We need the frame of a robot's left hand. Datum: middle of the wrist's pitch axis; "up" is toward the back of the hand.

- Wrist link: 40 mm wide, turning 60° each way on two 4 × 16 mm pins fixed in the frame, their 7 mm heads seated 30.2 mm out. Its bars end 10 mm behind the axis.
- Two 1.2 mm cords on the centreline pitch the hand, from eyes 24 mm behind the axis and 7 mm above and below it; 287 N at stall. The wrist needs under 0.4 N m.
- Ten servos, 23 × 12 × 21 mm, outputs downward and 6.1 mm from one end: two rows of outputs, 17.3 and 55.3 mm ahead, cases toward each other, pitch 13.6 mm, top of case 14.5 mm up.
- Four finger knuckles, 10 mm round, 0 to 11 mm up, on fixed 3 × 18 mm upright pins: 71.5 mm ahead at 30 mm either side, 75 mm ahead at 10 mm toward the thumb, and 74 mm ahead at 10 mm the other way. Tendons pull each with up to 130 N.
- 1.5 mm elastics anchor 16 mm up.
- A cover closes the frame from 9.5 mm below, on four 2.2 × 9.5 mm tapping screws: 24 and 48 mm ahead, 36.2 mm to either side.
- The servos' lead comes up from within the wrist link, 9.6 mm toward the little finger.

The shoulder has no torque to spare. 30 a year.

Weight rules here, so I print in ASA with a 1.2 mm skin and hollow the back between the ribs that the servos rest on. The servos load from below into close pockets, and the cover shuts them in. The frame prints with that open face down.

For the pitch cords I build a grooved wheel into the frame, 9 mm in radius, so it clears the link's bars by 1 mm. With the hand straight the cords run at 8.4 mm: 287 × 8.4 = 2.4 N m at stall. Past some 15° the pulling cord leaves the groove and draws straight from its hole; at 60° its arm is about 5 mm: 287 × 5 = 1.4 N m. Their knots lie in the wheel's bore and take the pull; two small screws under its neck hold only the tails. The neck spreads into the walls between the servos. If those walls ended 3 mm below the axis, as the others do, only a 2 mm wall above the neck, cut on one side by the lead's slot, would tie it to the back. By a beam sum 287 N makes 40 to 55 MPa in such a root across the layers, and printed ASA holds about 25. So the two walls beside the middle servo run up to the back, and the neck climbs to it as a solid riser, which clears the link's bars by 1.4 mm at 60°. Together they add 1.3 g. With the hand straight, the upper cord at stall then loads the riser with some 190 N, 5.8 mm above its foot, whose section modulus is 78 mm³: 14 MPa across the layers. With the hand bent 60° toward the palm the cord also draws the neck down, and it is 320 N at 6.3 mm: 26 MPa, still too much. So the pitch servo's own torque limit must be set to half before the hand is used: 143 N, at most 13 MPa, and still 1.2 N m with the hand straight and 0.7 at 60°.

Each knuckle sits between a lug below and a hood above, with 0.25 mm of play at each end, so its pin is held on both sides. A 2.4 mm hole over each pin lets a punch drive it out; the elastic crosses this hole, so it is cut there first and renewed with the pin. The hoods also anchor the elastics. All pin holes are reamed in a jig.

The part in CadQuery (millimetres):

```python
"""Left palm."""

import math
import cadquery as cq

THIN_WALL = 1.6
SKIN_WALL = 1.2
PLAY = 0.15  # round a part in its pocket
GAP = 0.4  # between links that move on each other
RUN = 0.3  # on the diameter of a pin that turns in a print
PIN_PRESS = 0.01  # pin holes are reamed this much under size; the pins hold by their spring, grooves or knurl, 0.15 over it
LEAD_IN = 0.5
FAR = 300
TENDON_WAY = 1.6
CORD_WAY = 1.8
SCREWS = {"Cover screw": (2.2, 9.5), "Cord screw": (2.2, 6.5)}  # diameter and length
COVER_GRIP = 3
BOSSES = {"Cover screw": 5}  # across, round the thread
MICRO_X, MICRO_W, MICRO_H, MICRO_BOSS = (-6.1, 16.9), 12, 21, (11.6, 4)
LINK_HALF = 20
WRIST_PIN_D = 4
PITCH_PIN_HEAD = (7, 1.5)
PITCH_PIN_SEAT = 30.2
PULLEY_R, PULLEY_W, PULLEY_CORE = 9, 4.4, 7.8
PULLEY_SCREWS, PULLEY_NECK = [(6, -2.3), (6, 2.3)], 6.8  # both screws sit under the neck
PULLEY_RISER = [(12, 14.5), (8, 14.5), (4, 11), (4, PULLEY_NECK)]  # x and z: here the neck climbs to the back, clear of the link's bars
PULLEY_HUB, PULLEY_KNOT_D, PULLEY_WAY_LEAN = (14.6, 6.4), 5.6, 14  # the pitch cords are knotted in the pulley's bore
PALM_ROWS = [(-14, -30, 30, -11, 11, 3), (-8, -36, 36, -15, 15, 3.5), (3, -39, 39, -19, 18, 4.6), (16, -40.5, 40.5, -19.8, 18.6, 5),
             (57, -41, 41, -19.8, 18, 5), (66, -40, 40, -19, 16, 5)]
PALM_NOTCH_X, PALM_SPLIT = 9, -9.5
PALM_FRONT = PALM_ROWS[-1][0]
PALM_ROW_X, PALM_PITCH, PALM_SERVO_Z = (17.3, 55.3), 13.6, -6.5
PALM_ROOM_X = (11, 62.5)
PALM_LEAD_GROOVE = ((8, 31), (7.6, 11.6), (14, 17.1))
PALM_LEAD_SLOT = ((8, 12), PALM_LEAD_GROOVE[1], (-10, 17.1))  # the feed is laid in here, and bends down inside it, clear of the wrist link
PALM_SCREWS, PALM_BOSS = [(x, y) for x in (24, 48) for y in (-36.2, 36.2)], (12, 10)
PALM_LEAD_NOTCH = 9  # the leads are laid in through a notch in each rib
PALM_BAYS, PALM_BAY_Z = [(13.2, 28.8), (30.4, 42.2), (43.8, 59.4)], -3  # hollow from this height up to the skin; the servos rest on the ribs between
PALM_TIES = (12, 30), 1.4  # x and thickness of the walls beside the middle servo, which run up to the back and hold the pulley's neck
PALM_FRONT_POCKET = ((61, 64.2), (-33.3, 33.3), (1.5, 9.5))
RIDGE_R, RIDGE_Z = (6, 8.8), (12.4, 12.3)
HORN_MOUTH = (-11.5, -28.6, 28.6, -9.6, 9.6, 3)
PALM_BLOCK_HALF, PALM_GUSSET_Z, PIN_BOSS_D = 34.7, 8, 10.6
FINGER_Z = 4
FINGERS = {"index": (71.5, -30), "middle": (75, -10), "ring": (74, 10), "little": (71.5, 30)}
LINER_PORT = ((8, 12), (3.5, 15), (-16, -8))
KNUCKLE_Z = (-4, 7)
KNUCKLE_R = 5
KNUCKLE_LUG = 4
JOINT_PLAY = 0.25
KNUCKLE_PIN_D = 3
KNUCKLE_PIN_L = 18
PUNCH_HOLE = 2.4  # over each knuckle pin
ELASTIC_ANCHOR_Z = 16
ELASTIC_KNOT_D, ELASTIC_KNOT_X = 4, -5  # pocket for the knot, under the hood
ALL = (-FAR, FAR)


def both(half):
    return -half, half


def polar(radius, angle):
    return radius * math.cos(math.radians(angle)), radius * math.sin(math.radians(angle))


def slab(x, y, z):
    return (
        cq.Workplane("XY")
        .box(abs(x[1] - x[0]), abs(y[1] - y[0]), abs(z[1] - z[0]))
        .translate((sum(x) / 2, sum(y) / 2, sum(z) / 2))
    )


def stock(low=-FAR / 4):
    """A plain block in which a link's seats, pockets and holes are cut before its skin is trimmed to them."""
    return slab((-FAR / 4, FAR - 10), both(FAR / 4), (low, FAR / 4))


def rod(d, start, end):
    run = cq.Vector(*end) - cq.Vector(*start)
    return cq.Workplane(cq.Plane(origin=start, normal=run)).circle(d / 2).extrude(run.Length)


def turned(profile):
    """A solid about Z from (radius, z) corners."""
    return cq.Workplane("XZ").polyline(profile).close().revolve(360, (0, 0, 0), (0, 1, 0))


def screw_hole(kind, spot, z, grip):
    """Up from z, a clearance hole through the grip, and a pilot for a tapping screw."""
    d, length = SCREWS[kind]
    clear, pilot = (d + GAP) / 2, round(0.78 * d, 1) / 2
    return turned([
        (0, 0), (clear, 0), (clear, grip + LEAD_IN / 2), (pilot, grip + LEAD_IN), (pilot, length + 1), (0, length + 1)
    ]).translate((*spot, z))


def section(x, y0, y1, z0, z1, n):
    """A rounded outline across X; n is its fullness: 2 is an ellipse, 6 nearly square."""
    count, points = 24, []
    for k in range(count):
        c, s = polar(1, 360 * (k + 0.5) / count)
        r = (abs(c) ** n + abs(s) ** n) ** (-1 / n) / 2
        points.append(cq.Vector(x, (y0 + y1) / 2 + (y1 - y0) * r * c, (z0 + z1) / 2 + (z1 - z0) * r * s))
    return cq.Wire.assembleEdges([cq.Edge.makeSpline(points, periodic=True, parameters=list(range(count + 1)))])


def even(rows, count):
    """Rows at even steps, on curves that pass through the given ones and never overshoot them."""
    steps = [math.hypot(b[0] - a[0], max(abs(v - u) for u, v in zip(a[1:5], b[1:5]))) for a, b in zip(rows, rows[1:])]
    rates = [[(v - u) / h for u, v in zip(a, b)] for a, b, h in zip(rows, rows[1:], steps)]
    slopes = [rates[0], *([2 * p * q / (p + q) if p * q > 0 else 0 for p, q in zip(a, b)] for a, b in zip(rates, rates[1:])), rates[-1]]
    out = []
    for i in range(count):
        s, k = i * sum(steps) / (count - 1), 0
        while k < len(steps) - 1 and s > steps[k]:
            s, k = s - steps[k], k + 1
        t, h = s / steps[k], steps[k]
        out.append([(1 + 2 * t) * (1 - t) ** 2 * a + t * (1 - t) ** 2 * h * p + t * t * (3 - 2 * t) * b + t * t * (t - 1) * h * q
                    for a, b, p, q in zip(rows[k], rows[k + 1], slopes[k], slopes[k + 1])])
    return out


def skin(rows, wall=0, count=14):
    """A smooth solid along X through the rows; with a wall, the room inside it."""
    rows = even(rows, count)
    near = [(rows[max(k - 1, 0)], rows[min(k + 1, count - 1)]) for k in range(count)]
    rows = [(r[0], *(r[i] + wall * math.hypot(1, (b[i] - a[i]) / (b[0] - a[0])) * (1 if i % 2 else -1) for i in range(1, 5)), r[5])
            for r, (a, b) in zip(rows, near)]
    return cq.Workplane(obj=cq.Solid.makeLoft([section(*r) for r in rows]))


def lead_in(x, y, parting, size=LEAD_IN):
    """The chamfered mouth of a seat on both sides of the parting face."""
    return (
        slab((x[0] - size, x[1] + size), (y[0] - size, y[1] + size), (parting - 1.1, parting + 1.1))
        .edges("#Z").chamfer(1)
    )


LUG_Z, HOOD_Z = (KNUCKLE_Z[0] - KNUCKLE_LUG, KNUCKLE_Z[0] - JOINT_PLAY), (KNUCKLE_Z[1] + JOINT_PLAY, KNUCKLE_Z[1] + KNUCKLE_LUG)  # under and over a knuckle
KNUCKLE_PIN_Z = (sum(KNUCKLE_Z) - KNUCKLE_PIN_L) / 2


def add_ridges(body, wall=0):
    """Ridges on the back of the hand, which end as the knuckles' hoods; with a wall, the room inside them."""
    near, far = (radius - wall for radius in RIDGE_R)
    for x, y in FINGERS.values():
        start = cq.Vector(PALM_NOTCH_X + 1, 0.6 * y, RIDGE_Z[0])
        run = cq.Vector(x + KNUCKLE_R - 0.6, y, RIDGE_Z[1]) - start
        long = run.Length
        ridge = turned([(0, 0), (near, 0), (far, long - 6), (far - 0.8, long - 2.5), (far - 3, long), (0, long)])
        place = cq.Plane(origin=start, xDir=run.cross(run.cross(cq.Vector(0, 0, 1))), normal=run)
        body = body.union(cq.Workplane(obj=ridge.val().moved(cq.Location(place))))
    return body


def palm():
    """The hand's upper part, down to the parting face."""
    fill = slab((PALM_NOTCH_X, FAR), both(PALM_BLOCK_HALF), ALL).union(slab((PALM_NOTCH_X, FAR), ALL, (PALM_GUSSET_Z, FAR)))
    for x in PALM_BAYS:
        fill = fill.cut(slab(x, ALL, (PALM_BAY_Z, FAR)))
    for y in both(PALM_PITCH / 2):
        fill = fill.union(slab(PALM_TIES[0], (y - PALM_TIES[1] / 2, y + PALM_TIES[1] / 2), ALL))
    fill = (
        fill.union(slab((PALM_ROOM_X[1], FAR), ALL, ALL))
        .union(rod(PIN_BOSS_D, (0, -FAR, 0), (0, FAR, 0)))
        .union(slab((0, PALM_ROOM_X[0]), ALL, both(THIN_WALL / 2)))  # a web ties each pin's boss to the palm
    )
    half = BOSSES["Cover screw"] / 2
    for x, y in PALM_SCREWS:
        fill = fill.union(slab((x - half, x + half), (y - PALM_BOSS[0] / 2, y + PALM_BOSS[0] / 2), (-FAR, PALM_SPLIT + PALM_BOSS[1])))

    # back, sides and horns are hollow, and the horns open at their ends
    mouth = cq.Face.makeFromWires(section(HORN_MOUTH[0] + 1, *HORN_MOUTH[1:]))
    room = (
        add_ridges(skin(PALM_ROWS, SKIN_WALL), SKIN_WALL)
        .cut(slab((-FAR, HORN_MOUTH[0]), ALL, ALL))
        .union(cq.Workplane(obj=cq.Solid.extrudeLinear(mouth, cq.Vector(-PALM_NOTCH_X, 0, 0))))
        .cut(fill)
    )

    hand = add_ridges(skin(PALM_ROWS)).cut(slab((PALM_FRONT, FAR), ALL, (-FAR, FINGER_Z + HOOD_Z[0])))
    for x, y in FINGERS.values():
        hand = hand.union(
            cq.Workplane("XY", origin=(PALM_FRONT, y, FINGER_Z + LUG_Z[0]))
            .slot2D(2 * (x - 0.6 - PALM_FRONT + KNUCKLE_R), 2 * KNUCKLE_R)
            .extrude(LUG_Z[1] - LUG_Z[0])
        )
    hand = hand.cut(room)

    block = stock(PALM_SPLIT).cut(slab((-FAR, PALM_NOTCH_X), both(LINK_HALF + RUN), ALL))
    for way in (1, -1):
        block = block.cut(slab(LINER_PORT[0], [way * y for y in LINER_PORT[1]], LINER_PORT[2]))
    for spot in PALM_SCREWS:
        block = block.cut(screw_hole("Cover screw", spot, PALM_SPLIT - COVER_GRIP, COVER_GRIP))
    return hand.intersect(block)


def pulley_point(radius, way):
    """On the hole that takes a pitch cord from the pulley's groove to its bore."""
    z, x = polar(radius, PULLEY_WAY_LEAN)
    return x, 0, way * z


def make_pulley():
    """A drum with a V-groove for its cord, on a neck."""
    side, rim = PULLEY_W / 2, 0.6
    drum = (
        cq.Workplane("XY")
        .polyline([(0, -side), (PULLEY_R, -side), (PULLEY_R, rim - side), (PULLEY_CORE, -0.2),
                   (PULLEY_CORE, 0.2), (PULLEY_R, side - rim), (PULLEY_R, side), (0, side)])
        .close()
        .revolve(360, (0, 0, 0), (0, 1, 0))
    )
    hub = rod(PULLEY_HUB[0], (0, -PULLEY_HUB[1] / 2, 0), (0, PULLEY_HUB[1] / 2, 0))

    # the neck spreads to the walls between the servos
    flank = [(2, PULLEY_W / 2), (PALM_NOTCH_X, PALM_PITCH / 2), (PALM_NOTCH_X + 1, PALM_PITCH / 2)]
    neck = cq.Workplane("XY").polyline([(x, -y) for x, y in flank] + flank[::-1]).close().extrude(FAR, both=True)
    # and climbs to the back
    climb = (
        cq.Workplane("XZ")
        .polyline([(0, -PULLEY_NECK), (PULLEY_RISER[0][0], -PULLEY_NECK), *PULLEY_RISER, (0, PULLEY_NECK)])
        .close()
        .extrude(FAR, both=True)
    )

    pulley = drum.union(hub).union(neck.intersect(climb))
    pulley = pulley.cut(slab((PULLEY_SCREWS[0][0] - 2.4, FAR), ALL, (-FAR, -PULLEY_NECK)))  # room for the screws' heads
    for way in (1, -1):
        pulley = pulley.cut(rod(TENDON_WAY, (0, 0, 0), pulley_point(PULLEY_R + 1, way)))
    pulley = pulley.cut(rod(PULLEY_KNOT_D, (0, -FAR, 0), (0, FAR, 0)))  # the knots take the pull, and the screws only the tails
    for spot in PULLEY_SCREWS:
        pulley = pulley.cut(screw_hole("Cord screw", spot, -PULLEY_NECK, 0))
    return pulley


def make_left_palm():
    block = stock()

    # servo pockets, the two rows facing each other
    top = PALM_SERVO_Z + MICRO_H
    middle = sum(PALM_ROW_X) / 2
    for column in range(-2, 3):
        y = column * PALM_PITCH
        wide = (y - MICRO_W / 2 - PLAY, y + MICRO_W / 2 + PLAY)
        for long in ((PALM_ROW_X[0] + MICRO_X[0] - PLAY, PALM_ROW_X[0] + MICRO_X[1] + PLAY),
                     (PALM_ROW_X[1] - MICRO_X[1] - PLAY, PALM_ROW_X[1] - MICRO_X[0] + PLAY)):
            block = block.cut(slab(long, wide, (PALM_SERVO_Z - MICRO_BOSS[1], top)))
            block = block.cut(lead_in(long, wide, PALM_SPLIT, RUN))
        block = block.cut(slab((middle - MICRO_W / 4, middle + MICRO_W / 4), (y - PALM_LEAD_NOTCH / 2, y + PALM_LEAD_NOTCH / 2), (top - FAR, top)))

    for box in (PALM_LEAD_GROOVE, PALM_LEAD_SLOT, PALM_FRONT_POCKET):
        block = block.cut(slab(*box))

    for way in (1, -1):
        block = block.cut(rod(WRIST_PIN_D - PIN_PRESS, (0, way * LINK_HALF, 0), (0, way * FAR, 0)))
        block = block.cut(rod(PITCH_PIN_HEAD[0] + 0.6, (0, way * PITCH_PIN_SEAT, 0), (0, way * FAR, 0)))

    for x, y in FINGERS.values():
        knot_x = x + ELASTIC_KNOT_X
        block = (
            block.cut(rod(KNUCKLE_PIN_D - PIN_PRESS, (x, y, -FAR), (x, y, FINGER_Z + KNUCKLE_PIN_Z + KNUCKLE_PIN_L)))
            .cut(rod(PUNCH_HOLE, (x, y, -FAR), (x, y, FAR)))
            .cut(rod(CORD_WAY, (knot_x, y, ELASTIC_ANCHOR_Z), (FAR, y, ELASTIC_ANCHOR_Z)))
            .cut(rod(ELASTIC_KNOT_D, (knot_x, y, FINGER_Z + HOOD_Z[0]), (knot_x, y, ELASTIC_ANCHOR_Z + ELASTIC_KNOT_D / 2)))
        )

    return palm().union(make_pulley()).intersect(block)


result = make_left_palm()
```
